- Closes the rear end of a robot wrist and holds its push-button panel.
- Datum: the wrist's end face, z outward. The wrist is 100 mm across. Its bore is 93 for the first 8 mm, then a cone leads to 91, down to z = −16.
- Four M3 countersunk screws come in radially through the wrist's wall at z = −5, on the diagonals.
- An O-ring of 2 mm cord seals in the 91 bore.
- Outside: a light ring, 64 across, 48 inside and 2 thick, with a keypad on it whose two keys reach inward.
- Inside: a round board, 78 across, with its outer face at z = −6 and four M3 holes on a 70 circle, on the diagonals.
- It may stand out 6 mm at the rim, because the wrist swings close past the forearm.
- Load: finger pressure. IP54, spatter.
- 150 a year.

A few bosses, a groove and a recess in a small cap would need a mould with slides. For 150 pieces I print it in PA12 and paint it.

The outer plate is 5 mm high with a 3.5 mm edge radius, inside the 6 mm allowed. Its spigot is 92.6 mm across behind the screws and 90.6 further in. The O-ring lies on an 88 mm root: 44 + 2 − 45.5 = 0.5 mm of squeeze, a quarter of the cord.

Printed threads wear, so all eight screws go into metal inserts. The radial ones sit in blind pockets with a boss behind each, since they lie outside the seal and an open hole would leak past it.

The light ring drops 1.5 mm into a 64.2 mm recess and rests on a ledge round a 60 mm opening, through which light and keys reach the board. Four 8 mm posts hold the board at z = −6.

CAD program (build123d, mm):

```python
"""Button cap."""

from collections import namedtuple
from math import dist
from build123d import *

BIG_R, SMALL_R = 62.5, 50  # barrels of axes 2 and 3, and of axes 4 to 6
CAP_WALL, CAP_T, CAP_SPIGOT, CAP_SCREW, CAP_SEAL = 3.5, 5, 15, 5, 11.5
CAP_RELIEF = 8
SEAL_STEP = 1
LIGHT_D = 64
BUTTON_BOARD_PCD = 70
BUTTON_BOARD_Z = -6
CUT = Mode.SUBTRACT
UP, DOWN = (Align.CENTER, Align.CENTER, Align.MIN), (Align.CENTER, Align.CENTER, Align.MAX)
FLIP = Rot(180, 0, 0)
Bore = namedtuple("Bore", "at d depth kind thread thread_l pitch sink", defaults=("through", 0, 0, 0, 0))


def facing(origin, z_dir, x_dir):
    return Plane(origin=origin, x_dir=x_dir, z_dir=z_dir)


def circle_of(count, pcd, z=0, start=0):
    return [Rot(0, 0, start + k * 360 / count) * Pos(pcd / 2, 0, z) for k in range(count)]


def radial(count, radius, z, start=0):
    return [at * Rot(0, 90, 0) for at in circle_of(count, 2 * radius, z, start)]


def chamfered(points):
    """The corners of an outline, with each (u, v, -c) opened into a chamfer of c."""
    result = []
    for k, p in enumerate(points):
        if len(p) > 2 and p[2] < 0:
            for q in (points[k - 1], points[(k + 1) % len(points)]):
                share = -p[2] / dist(p[:2], q[:2])
                result.append((p[0] + (q[0] - p[0]) * share, p[1] + (q[1] - p[1]) * share))
        else:
            result.append(p)
    return result


def outline(points, plane=Plane.XY):
    """A sketch through corners (u, v); a third number is the corner's radius or, if negative, its chamfer."""
    points = chamfered(points)
    with BuildSketch(plane, mode=Mode.PRIVATE) as sketch:
        Polygon(*[p[:2] for p in points], align=None)
        for u, v, radius in (p for p in points if len(p) > 2):
            fillet(sketch.vertices().sort_by_distance((u, v, 0))[0], radius)
    return sketch.sketch


def spin(profile, plane=Plane.XY, mode=Mode.ADD):
    """Revolves a profile of (radius, z) about a plane's normal."""
    section = facing(plane.origin, -plane.y_dir, plane.x_dir)
    revolve(outline(profile, section), Axis(plane.origin, plane.z_dir), mode=mode)


def plain(places, d, depth, kind="through"):
    """Holes that run through, are "blind", have a "flat" floor, or are "reamed" or "blind reamed"."""
    return [Bore(at, d, depth, kind) for at in places]


def drill(bores):
    """Cuts a table of holes; each place is a hole's mouth, with z pointing out of it."""
    cutters = []
    for b in bores:
        r, over = b.d / 2, 1 if b.sink else 0.3
        profile = [(0, over), (0, -b.depth - 0.3 * b.d * ("blind" in b.kind)), (r, -b.depth), (r, over)]
        if b.thread:
            profile[2 + (b.kind == "blind"):] = [(r, -b.thread_l)] * (b.kind == "blind") + [(b.thread / 2, -b.thread_l), (b.thread / 2, over)]
        if b.sink:
            profile[3:] = [(r, r - b.sink / 2), (b.sink / 2, 0), (b.sink / 2, over)]
        cutters.append(b.at * revolve(outline(profile, Plane.XZ), Axis.Z, mode=Mode.PRIVATE))
    add(cutters, mode=CUT)


def cap_ring(radius):
    return radial(2, radius, -CAP_SCREW) if radius == BIG_R else radial(4, radius, -CAP_SCREW, 45)


def cap_inserts(radius):
    return [at * Pos(0, 0, -CAP_WALL - 0.25) for at in cap_ring(radius)]


def seal_root(radius):
    return radius - CAP_WALL - SEAL_STEP - 1.5


def make_cap(radius):
    spigot, root, step = radius - CAP_WALL - 0.2, seal_root(radius), 0.3 - CAP_RELIEF
    nose = spigot - SEAL_STEP
    with BuildPart() as cap:
        spin([(0, CAP_T), (radius, CAP_T, 3.5), (radius, 0), (spigot, 0), (spigot, step), (nose, step - SEAL_STEP), (nose, 1.4 - CAP_SEAL),
              (root, 1.4 - CAP_SEAL), (root, -1.4 - CAP_SEAL), (nose, -1.4 - CAP_SEAL), (nose, -CAP_SPIGOT, -0.8), (spigot - 4.5, -CAP_SPIGOT),
              (spigot - 4.5, CAP_T - 3, 1), (0, CAP_T - 3)])
        with Locations(*[at * Pos(0, 0, -3) for at in cap_inserts(radius)]):
            Cylinder(3.6, 3.5, align=DOWN)  # the holes of the inserts stay blind, since they lie outside the seal
        drill(plain(cap_inserts(radius), 4, 5.2, "flat"))
    return cap.part


BUTTON_BOARD_SCREWS = circle_of(4, BUTTON_BOARD_PCD, BUTTON_BOARD_Z, 45)

with BuildPart() as cap:
    add(make_cap(SMALL_R))
    spin([(0, 0), (LIGHT_D / 2 - 2, 0), (LIGHT_D / 2 - 2, CAP_T - 1.5), (LIGHT_D / 2 + 0.1, CAP_T - 1.5), (LIGHT_D / 2 + 0.1, CAP_T), (0, CAP_T)], mode=CUT)
    with Locations(*BUTTON_BOARD_SCREWS):
        Cylinder(4, CAP_T - 2 - BUTTON_BOARD_Z, align=UP)
    drill(plain([at * FLIP for at in BUTTON_BOARD_SCREWS], 4, 6.5, "flat"))

result = cap.part
```
